- Short piece of exhaust duct that houses a hand-set butterfly damper on a cabinet's roof. It comes off as a unit.
- Datum: the damper shaft's axis, level and square to the upright duct.
- Flat clamping lips, 3 mm thick, 148 mm bore and 162 mm outside, go on both ends. Their outer faces lie 74.2 mm below and 84.2 mm above the datum.
- The shaft is 10 mm in diameter and crosses the whole duct. It turns 90° by hand and is also steadied by a bracket outside, 86 mm from the duct's axis.
- The blade is a disc of 144 mm. It must not stick out past the lips when open, or it would be bent when the unit is set down.
- Flow: 300 m³/h at up to 100 Pa suction, air with IPA vapour.
- 40 a year.

An open blade reaches 72 mm each way from its shaft. The shell is 152.4 mm long, 71.2 mm of it below the shaft. With the lower lip on, that leaves 2.2 mm beyond the blade's edge, so the unit can stand on the bench with the damper open.

It is 1 mm 304 sheet, rolled to 150 mm outside and seam-welded. The 148 mm bore leaves 2 mm round the blade and runs flush into the lips. Rolling needs no tooling at 40 a year, and 304 stands the vapour.

Two opposite holes of 10.4 mm carry the shaft directly, without bushes. The air's load is tiny: 100 Pa on a shut blade is 0.0163 m² × 100 = 1.6 N, shared by both sides, and the damper is only moved to set it. The 0.2 mm of play all round leaks a little, but suction draws room air inward, so no vapour gets out while it lasts.

CAD program (CadQuery, mm):

```python
"""Damper spool."""

import cadquery as cq

BRACKET = 3
DUCT = 150
DUCT_T = 1
DUCT_JOINTS = (2187, 2347)
DAMPER_Z = 2262
DUCT_LIP, DUCT_GASKET_T = (162, BRACKET), 1.6  # the lip at each end of a duct, and the gasket as squeezed between two
SHAFT_HOLE = 10.4
DUCT_END = DUCT_GASKET_T / 2 + DUCT_LIP[1]  # from the middle of a joint

spool = (
    cq.Workplane("XY")
    .workplane(offset=DUCT_JOINTS[0] + DUCT_END - DAMPER_Z)
    .circle(DUCT / 2)
    .circle(DUCT / 2 - DUCT_T)
    .extrude(DUCT_JOINTS[1] - DUCT_JOINTS[0] - 2 * DUCT_END)
)
shaft_hole = cq.Workplane("YZ").circle(SHAFT_HOLE / 2).extrude(DUCT, both=True)

result = spool.cut(shaft_hole)
```
